Overflowing batter from a double waffle baker lands on this part, which must hold at least 0.5 litre and come out forward by hand for washing. It rests on a level deck 502 mm wide that runs from the baker's front edge to a wall 248 mm behind it; the wall leans back 25° from upright. Two domed knobs, 48 mm across, carry the baking heads and stand on this part 123.5 mm left and right of centre, 125.7 mm from the front. Their lowest points are 1 mm above the deck, and each dome rises 7 mm to its edge at a slope of up to 25°. The heads can swing up if pushed. Each knob presses with up to 270 N. Make 2,000 a year.

The knobs stand inside the tray, so its rim has to pass under them. A dome's edge is 8 mm above the deck, and only 7 mm once the tray is out and the knob has dropped onto the deck. With a rim 6.2 mm high the top meets the sloping dome and lifts the head, where a taller rim would strike the knob's side.

That height still holds enough: 489 × 237 mm of floor by 5.2 mm of depth is 0.6 litre.

The knobs' height sets the floor at 1 mm, and I use stainless 304, which stands washing. The floor lies flat on the deck, so the 270 N passes straight through it. The rims are 7 mm legs folded up at only 45°, which helps them slide under the domes and makes wiping easy. Over the rims the tray is 502 × 250 mm and fills the deck. The blank is laser-cut, and the four corners are welded so that they don't leak. The legs stand apart there, on the inside by 1 mm at the bend and 0.4 mm at the top, so the weld needs filler wire and a copper backing bar.

The model, in CadQuery:

```python
"""Drip tray. The origin is the middle of its underside, on the deck and 125.5 mm behind the baker's front edge."""

from math import atan2, cos, degrees, radians, sin
import cadquery as cq

WIDTH = 502
THIN = 1.0
TRAY_DEPTH = 250
TRAY_LEG = 7
TRAY_FLARE = 45


def flange(a, b, leg, t, angle=90, flare=0):
    """Bend and leg that turn up from the edge a-b of a sheet lying on z = 0, to the left of that edge."""
    along = cq.Vector(b) - cq.Vector(a)

    def on_bend(radius, turn):
        return -radius * sin(radians(turn)), 2 * t - radius * cos(radians(turn))

    bend = (
        cq.Workplane("YZ")
        .moveTo(0, 0)
        .threePointArc(on_bend(2 * t, angle / 2), on_bend(2 * t, angle))
        .lineTo(*on_bend(t, angle))
        .threePointArc(on_bend(t, angle / 2), (0, t))
        .close()
        .extrude(along.Length)
    )
    root = cq.Plane(
        origin=(0, *on_bend(2 * t, angle)),
        xDir=(1, 0, 0),
        normal=(0, sin(radians(angle)), cos(radians(angle))),
    )
    part = bend.union(
        cq.Workplane(root)
        .polyline([(0, 0), (-flare, -leg), (along.Length + flare, -leg), (along.Length, 0)])
        .close()
        .extrude(t)
    )
    return part.rotate((0, 0, 0), (0, 0, 1), degrees(atan2(along.y, along.x))).translate(cq.Vector(a))


run = TRAY_LEG * cos(radians(TRAY_FLARE))
rim = run + 2 * THIN * sin(radians(TRAY_FLARE))
x, y = WIDTH / 2 - rim, TRAY_DEPTH / 2 - rim
corners = [(-x, -y), (x, -y), (x, y), (-x, y)]
part = cq.Workplane("XY").box(2 * x, 2 * y, THIN, centered=(True, True, False))
for a, b in zip(corners, corners[1:] + corners[:1]):
    part = part.union(flange(a, b, TRAY_LEG, THIN, TRAY_FLARE, flare=run + 0.4))

result = part
```
